This is the moving half of a robot's elbow: it takes the reducer's torque and carries the forearm. Heights in mm along the joint axis, from the reducer's rear face.

- Reducer output: face at 29.7, 56 across, 20 bore, six M4 threads on a 34 circle, 5.2 kN a screw.
- Fixed housing: 77 across, ends at 36. A lip seal for a 60 shaft lies at 30 to 35.
- Forearm socket: saddle for a 77 drum, centred at 66. Its M4 holes are 5 to each side and 12 up and down. A 15 mm hardened bush reaches 7 in and passes the cables.
- A 6.35 tube on the axis turns with this part, and a slip ring with two M2 screws, 18.6 apart, sits over it.
- A cap with a 62 spigot and six M2.5 screws on a 70 circle closes the end at 95.
- Inside: a circuit board 55 across.
- Peak torque 40 N m; rain; 25 a year.

Nearly every surface is round about the joint axis, so it is turned from 6061 in two chuckings and anodised black.

The drum is 77 mm across and starts at 36.5 mm, half a millimetre clear of the housing. In front of it a 60 mm journal runs in the lip seal, and a short 19.95 mm spigot centres the part in the reducer.

An 11 mm floor takes the six M4 screws. They pass the torque on by friction: 6 x 5,200 N x 0.15 x 0.017 m = 80 N m, twice the peak. The axial tube is glued in a 6.38 mm bore through the same floor.

The 62 mm bore leaves room for board and plugs, and a wall of 7.5 mm. The saddle could slip round the drum, so the bush keys it: 40 / 0.0385 = 1,040 N on 15 x 7 mm is 10 MPa. The four M4 screws hold the socket down. The wall also takes the cap's threads, 7 mm deep.

The part in CadQuery (millimetres):

```python
"""Elbow output."""

from math import cos, radians, sin
import cadquery as cq


def ring(radius, count, start=0):
    """The points of a bolt circle."""
    return [polar(radius, start + 360 * k / count) for k in range(count)]


def polar(radius, angle, centre=(0, 0)):
    return centre[0] + radius * cos(radians(angle)), centre[1] + radius * sin(radians(angle))


def both(points):
    """The points and their mirror images across the middle plane."""
    return [(x, side * y) for side in (-1, 1) for x, y in points]


PITCH = {2: 0.4, 2.5: 0.45, 3: 0.5, 4: 0.7, 5: 0.8, 6: 1, 8: 1.25}
CLEAR = {2: 2.4, 2.5: 2.9, 3: 3.4, 4: 4.5, 5: 5.5, 6: 6.6}
LEAD = 0.4  # lead-in chamfer
SLIP = 0.05
FORE_Y = 76
FORE_TUBE = dict(m=4, screws=both([(-5, 12), (5, 12)]))
WAY_DOWEL = (10, 15, 12)  # DIN 179 bush: it keys a socket to its drum, and the cables run through it
DRUM_GAP = 0.5
ELBOW_D, ELBOW_BORE, ELBOW_YS = 77, 62, (-60, 46, 105)  # near end, seam, far end
ELBOW_GEAR_Y = 10
ELBOW_WALL = 11
LINER_D = 6.35
LINER_SEAT = LINER_D + 0.03
ELBOW_GEAR = dict(long=29.7, way=20, flange=ring(17, 6), m=4, seal=(60, 70, 5))  # size 20
ELBOW_RING_SCREWS = both([(0, 9.3)])
CAP_SCREWS = ring(35, 6)


def drilled(level, points, d, depth):
    """Round holes going down from this level."""
    return cq.Workplane("XY", origin=(0, 0, level)).pushPoints(points).circle(d / 2).extrude(-depth)


def tapped(level, points, m, depth):
    """A blind thread, with its core hole three pitches deeper."""
    core = drilled(level, points, m - PITCH[m], depth + 3 * PITCH[m])
    return drilled(level, points, m, depth).union(core)


def section(*points):
    """Half a section (r, z) to revolve; a third number chamfers that corner."""
    corners = []
    for before, p, after in zip(points[-1:] + points[:-1], points, points[1:] + points[:1]):
        here = cq.Vector(*p[:2])
        if len(p) > 2:
            corners += [here + (cq.Vector(*q[:2]) - here).normalized() * p[2] for q in (before, after)]
        else:
            corners.append(here)
    return cq.Workplane("XZ").polyline([(c.x, c.y) for c in corners]).close()


def socket_seat(z, tube):
    """Tapped holes and the hollow dowel's seat for a socket on the +y side of a drum."""
    plane = cq.Workplane("XZ", origin=(0, 0, z))
    screws = plane.pushPoints(tube["screws"]).circle(tube["m"] / 2).extrude(-ELBOW_D)
    dowel = plane.circle(WAY_DOWEL[1] / 2).extrude(-ELBOW_D)
    return screws.union(dowel)


ELBOW_NEAR, ELBOW_SEAM, ELBOW_FAR = (y - ELBOW_GEAR_Y for y in ELBOW_YS)
ELBOW_FLOOR = ELBOW_GEAR["long"] + ELBOW_WALL


def make_elbow_output():
    g, r, seam = ELBOW_GEAR, ELBOW_D / 2, ELBOW_SEAM + DRUM_GAP
    liner, pilot = LINER_SEAT / 2, (g["way"] - SLIP) / 2
    long, seal = g["long"], g["seal"][0] / 2
    return (
        section((liner, long - 2, 0.3), (pilot, long - 2, LEAD), (pilot, long), (seal, long, LEAD), (seal, seam), (r, seam, LEAD),
                (r, ELBOW_FAR), (ELBOW_BORE / 2, ELBOW_FAR, 0.8), (ELBOW_BORE / 2, ELBOW_FLOOR), (liner, ELBOW_FLOOR))
        .revolve(360, (0, 0, 0), (0, 1, 0))
        .cut(socket_seat(FORE_Y - ELBOW_GEAR_Y, FORE_TUBE))
        .cut(drilled(ELBOW_FLOOR, g["flange"], CLEAR[g["m"]], ELBOW_WALL))
        .cut(tapped(ELBOW_FLOOR, ELBOW_RING_SCREWS, 2, 6.5))
        .cut(tapped(ELBOW_FAR, CAP_SCREWS, 2.5, 7))
    )


result = make_elbow_output()
```
